- Rear link of the upper tier in a shelf lift. It works on both sides of the machine at once and must make both sides rise together when the load sits off to one side.
- Hinges: a lower and an upper axis, 85 apart, with joints centred 135 left and right of the middle.
- Each joint straddles a part 43.4 wide on a 20 mm pin, in flanged bushes: 23 outside, 10 long, flange 1.5 thick; 0.2 side play.
- Swing: the upper axis lies ahead of the lower, 25 to 51 degrees above level.
- In the way: an upright gearmotor, 62 square, in the middle, its centre 70.5 behind the upper axis. It moves with that axis and stays upright.
- Overhead: a flat underside 18 above the upper axis.
- Loads: 6.8 kN along each side, and 168 N m of twist between the sides.
- One per machine, 2,000 a year.

The twist between the sides calls for one stiff piece, so both links and their cross bar are a single ductile iron casting. A bolted bar would slip or need large flanges.

The straight way across is blocked by the gearmotor, so the bar is cranked forward in the middle. Lowered, it clears the gearmotor by about 5 mm and the underside above by about 4.5 mm.

The bar is 28 mm high. It is 34 mm wide in the middle and about 25 mm near the links, where 168 N m gives roughly 46 MPa in shear.

Each end is a fork with a gap of 43.4 + 2 x (1.5 + 0.2) = 46.8 mm between 10 mm cheeks. The cheeks are 28 mm high between the eyes, as high as the bar that twists them. Bar and cheeks share one parting plane through the hinge axes, with 1.5 degrees of draft either way. Eye faces are milled, bush seats reamed, and the piece is zinc plated.

The part in build123d (millimetres):

```python
"""Upper yoke. x runs from the lower axis, at x = 0, to the upper one, at x = 85; z = 0 holds both."""

import math
from build123d import *

LEAD, ROOT_R = 0.5, 2  # chamfer at the mouth of a bore; least radius in a casting's corners
PIVOT_Y = 135
LINK_L = 85
BUSH_D, BUSH_FLANGE, EYE_R, EYE_W, CHEEK, END_PLAY, STOCK = 23, 1.5, 16, 20, 10, 0.2, 1.5
BUSH_LEAD = 1.7
LINK_WAIST, YOKE_WAIST = 11, 14
LOWER_GAP = EYE_W + 2 * (BUSH_FLANGE + END_PLAY)
LOWER_W = LOWER_GAP + 2 * CHEEK
UPPER_GAP = LOWER_W + 2 * (BUSH_FLANGE + END_PLAY)
SIDES = (1, -1)


def outline(points):
    """A face through corners (u, v) or (u, v, radius)."""
    with BuildSketch(mode=Mode.PRIVATE) as sketch:
        with BuildLine():
            Polyline(*[p[:2] for p in points], close=True)
        make_face()
        for u, v, radius in (p for p in points if len(p) == 3):
            fillet(sketch.vertices().sort_by_distance((u, v, 0))[0], radius)
    return sketch.face()


def oblong(u0, u1, v0, v1, radius=0):
    return outline([(u, v, radius) if radius else (u, v) for u, v in ((u0, v0), (u1, v0), (u1, v1), (u0, v1))])


def prism(face, start, end, plane=Plane.XY, draft=0, edge=0):
    """The face drawn from start to end along the plane's normal, leaning in by draft, its far edge rounded."""
    way = plane.z_dir * math.copysign(1, end - start)
    placed = plane.offset(start) * face
    with BuildPart(mode=Mode.PRIVATE) as solid:
        extrude(placed if placed.normal_at().dot(way) > 0 else -placed, amount=abs(end - start), taper=draft)
        if edge:
            fillet(solid.faces().sort_by(Axis((0, 0, 0), way))[-1].edges(), edge)
    return solid.part


def block(x0, x1, y0, y1, z0, z1):
    return Solid.make_box(abs(x1 - x0), abs(y1 - y0), abs(z1 - z0), Plane((min(x0, x1), min(y0, y1), min(z0, z1))))


def turned(points):
    """A solid of revolution about z through corners (r, z) or (r, z, radius)."""
    with BuildPart(mode=Mode.PRIVATE) as solid:
        revolve(Plane.XZ * outline(points), Axis.Z)
    return solid.part


def rods(points, d, start, end, plane=Plane.XY, draft=0):
    """Cylinders of diameter d at start, along the plane's normal; with draft they narrow toward end."""
    way, length = plane.z_dir * math.copysign(1, end - start), abs(end - start)
    seats = [Plane(plane.from_local_coords((u, v, start)), plane.x_dir, way) for u, v in points]
    if draft:
        return [Solid.make_cone(d / 2, d / 2 - length * math.tan(math.radians(draft)), length, seat) for seat in seats]
    return [Solid.make_cylinder(d / 2, length, seat) for seat in seats]


ALONG_Y = Plane.ZX  # points are (z, x), lengths run along y


def parted(face, below, parting, above, plane=Plane.XY, draft=1.5):
    """A cast form that narrows both ways from its parting."""
    return [prism(face, parting, end, plane, draft) for end in (below, above)]


def bores(points, d, start, end, plane=Plane.XY, leads=(LEAD, LEAD)):
    """Through bores with a lead-in at their start and, unless its size is 0, at their end."""
    r, way, (first, last) = d / 2, math.copysign(1, end - start), leads
    far = [(r, end - way * last), (r + last, end)] if last else [(r, end)]
    tool = turned([(0, start), (r + first, start), (r, start + way * first), *far, (0, end)])
    return [plane.location * Pos(u, v) * tool for u, v in points]


def dogbone(x0, x1, waist):
    """Two eyes and the bar between them, seen from the side."""
    with BuildSketch(mode=Mode.PRIVATE) as sketch:
        add(oblong(x0, x1, -waist, waist))
        with Locations((x0, 0), (x1, 0)):
            Circle(EYE_R)
        fillet([v for v in sketch.vertices() if abs(abs(v.Y) - waist) < 0.01], 10)
    return sketch.face()


def padded_bar(x0, x1, y0, y1, waist):
    """A cast bar whose eyes stand proud of it, with stock beyond the faces y0 and y1."""
    pad, sunk = EYE_R + 1, 0.6
    edge = lambda y, s: [(x0 - 20, y + s * STOCK), (x0 + pad - 2, y + s * STOCK), (x0 + pad, y - s * sunk), (x1 - pad, y - s * sunk), (x1 - pad + 2, y + s * STOCK), (x1 + 20, y + s * STOCK)]
    with BuildPart(mode=Mode.PRIVATE) as bar:
        add(parted(outline(edge(y0, -1) + edge(y1, 1)[::-1]), -EYE_R - 1, 0, EYE_R + 1))
        add(prism(dogbone(x0, x1, waist), -200, 200, Plane.XZ), mode=Mode.INTERSECT)
    return bar.part


def link_casting(gap, waist=LINK_WAIST):
    """Two cheeks and a web; x runs from the lower axis to the upper."""
    with BuildPart() as part:
        add([padded_bar(0, LINK_L, y, y + CHEEK, waist) for y in (gap / 2, -gap / 2 - CHEEK)])
        add(prism(oblong(38, 60, -5, 5, 4.5), -gap / 2 - 3, gap / 2 + 3, Plane.XZ))
        fillet(part.edges(Select.NEW), ROOT_R)
    return part.part


def cheek_stock(gap):
    return [block(x - 19, x + 19, y0, y1, -20, 20) for x in (0, LINK_L) for y0, y1 in ((-gap / 2, gap / 2), *[(s * (gap / 2 + CHEEK), s * (gap / 2 + CHEEK + 5)) for s in SIDES])]


LINK_EYES = [(0, 0), (0, LINK_L)]


def bush_seats(gap, side):
    return bores(LINK_EYES, BUSH_D, side * gap / 2, side * (gap / 2 + CHEEK), ALONG_Y, (BUSH_LEAD, LEAD))


YOKE_ENDS = [Rot(turn, 0, 0) * Pos(0, PIVOT_Y, 0) for turn in (0, 180)]


def yoke_casting(gap):
    """A left and a right link on one torsion bar, which is cranked round the gearmotor; it keeps the lift from rolling."""
    cheek = PIVOT_Y - gap / 2 - CHEEK
    rear = [(33, cheek + 3), (38, cheek - 3, 4), (38, 80, 20), (53, 42, 20)]
    front = [(87, 42, 20), (63, cheek - 16, 20), (63, cheek - 2, 4), (66, cheek + 3)]
    with BuildPart() as part:
        add(parted(outline(rear + mirrored(rear) + mirrored(front) + front), -YOKE_WAIST, 0, YOKE_WAIST))
        add([end * link_casting(gap, YOKE_WAIST) for end in YOKE_ENDS])
    return part.part


def mirrored(half):
    return [(x, -y, *radius) for x, y, *radius in half[::-1]]


gap = UPPER_GAP

with BuildPart() as part:
    add(yoke_casting(gap))
    reliefs = rods(LINK_EYES, BUSH_D + 2 * BUSH_LEAD, 0, -gap / 2 - BUSH_LEAD, ALONG_Y)
    for cuts in (cheek_stock(gap), bush_seats(gap, 1), rods(LINK_EYES, BUSH_D, 0, -gap / 2 - CHEEK, ALONG_Y), reliefs):
        add([end * cut for end in YOKE_ENDS for cut in cuts], mode=Mode.SUBTRACT)

result = part.part
```
